The sheet-steel hopper of a kitchen cutter ends in a raw edge, just where the user's steadying hand rests. Design the piece that covers it. Heights are from the hopper's top edge.

- The hopper is 102 mm square outside at the top, with corners cut by 12 mm. Its width shrinks by 0.53 mm for each millimetre down. The sheet is 0.4 mm thick.
- At the top of each of the four corner faces, a lip 11 mm wide is turned outward by 1.2 mm. Between the lips the sheet ends 0.8 mm lower.
- The hand presses down with 50 N, anywhere round the edge.
- Leave an opening at least 85 mm across for food.
- Stay within 120 mm square outside.
- It goes on from above without tools or loose fasteners, and stays on in use and in hot washing water.
- 100,000 are needed a year.

A hand needs a broad, rounded edge, and the lips offer something to snap under. PP, injection moulded, gives both in one piece.

The ring is 108 mm square and 7 mm high, with its top edges rounded to 1.8 mm. A groove 5 mm deep takes the sheet, leaving 2 mm of plastic above it to carry the hand. The groove's roof rests on the lips. Between them it clears the raw edge by 0.8 mm, and a hand that bends the ring that far brings it down on the edge. The opening inside is 95 mm at its narrowest.

A bead on the groove's outer wall stands 0.7 mm outside the line of the hopper's top edge. The lips reach 1.2 mm, so it catches them by 0.5 mm. Its holding flank slopes at 40° to the pull, not square, so that the bead can strip off the mould's core. A longer slope below leads the lips in. The inner wall has 0.25 mm of play on the sheet, enough for folded steel that is not exactly true.

CAD program (FreeCAD, mm):

```python
"""Rim, the way up it is used. z = 0 is its underside, 5 mm below the hopper's top edge."""

import FreeCAD as App
import Part
from FreeCAD import Vector
from math import cos, radians, sqrt, tan

WALL = 2
ROUND = 3
SHEET, FOLD = 0.4, 1.5  # mirror sheet: thickness, inside radius
PLAY = 0.25  # between a folded shell and a moulding
HOPPER_LOW, HOPPER_TOP, HOPPER_H = 63.5, 102, 73
CUT_LOW, CUT_TOP = 6, 12
LIP = 1.2
RIM, RIM_H, RIM_BELLY = 108, 7, 1.5
GROOVE, CATCH = 5, 0.5  # the rim's groove, and the bead that snaps under the hopper's lips
STRIP_OFF = 40  # the flank by which a bead leaves its mould, from the pull
FLOAT = 0.1
FLARE = (HOPPER_TOP - HOPPER_LOW) / 2 / HOPPER_H


def octagon(z, width, cut, radius=ROUND):
    h = width / 2
    s = h - cut
    corners = [
        Vector(x, y, z)
        for x, y in ((h, -s), (h, s), (s, h), (-s, h), (-h, s), (-h, -s), (-s, -h), (s, -h))
    ]
    setback = radius * tan(radians(22.5))
    depth = radius / cos(radians(22.5)) - radius
    arcs = []
    for i, corner in enumerate(corners):
        back = (corners[i - 1] - corner).normalize()
        ahead = (corners[(i + 1) % 8] - corner).normalize()
        inward = (back + ahead).normalize()
        arcs.append((corner + back * setback, corner + inward * depth, corner + ahead * setback))
    edges = []
    for i, (start, middle, end) in enumerate(arcs):
        edges.append(Part.Arc(start, middle, end).toShape())
        edges.append(Part.LineSegment(end, arcs[(i + 1) % 8][0]).toShape())
    return Part.Wire(edges)


def parallel(z, width, to_width, to_cut, radius=ROUND):
    """An octagon whose eight sides are equally far from those of another."""
    return octagon(z, width, to_cut + (width - to_width) * (1 - sqrt(0.5)), radius)


def hopper_at(height):
    """Width and corner cut of the hopper's outside."""
    return HOPPER_LOW + 2 * FLARE * height, CUT_LOW + (CUT_TOP - CUT_LOW) * height / HOPPER_H


def round_hopper(z, height, gap):
    width, cut = hopper_at(height)
    return parallel(z, width + 2 * gap, width, cut, max(FOLD + SHEET + gap, 0.8))


low, rise = HOPPER_H - GROOVE, 1 / tan(radians(STRIP_OFF))
lip = GROOVE - SHEET - FLOAT  # where the bead's upper flank passes the lips
wall = ((0, LIP + 0.2), (lip - CATCH * rise, LIP - CATCH), (lip + 0.15 * rise, LIP + 0.15), (GROOVE, LIP + 0.15))

outside = [
    parallel(z, width, HOPPER_TOP, CUT_TOP, ROUND + 1)
    for z, width in ((0, RIM - RIM_BELLY), (RIM_BELLY, RIM), (RIM_H, RIM - 0.3))
]
opening = [round_hopper(z, low + up, -WALL - 0.2) for z, up in ((0, 2), (RIM_BELLY, 1), (RIM_H, RIM_H - 1))]
rim = Part.makeLoft(outside, True, True).cut(Part.makeLoft(opening, True, True))
top = max(rim.Faces, key=lambda face: face.CenterOfMass.z)
rim = rim.makeFillet(1.8, top.Edges)

# the groove: a bead with two sloping flanks outside, and a wall against the hopper inside
groove = Part.makeLoft([round_hopper(z, HOPPER_H, gap) for z, gap in wall], True, True)
groove = groove.cut(
    Part.makeLoft([round_hopper(z, low + z, -SHEET - PLAY) for z in (0, GROOVE)], True, True)
)

result = rim.cut(groove)
Part.show(result)
```
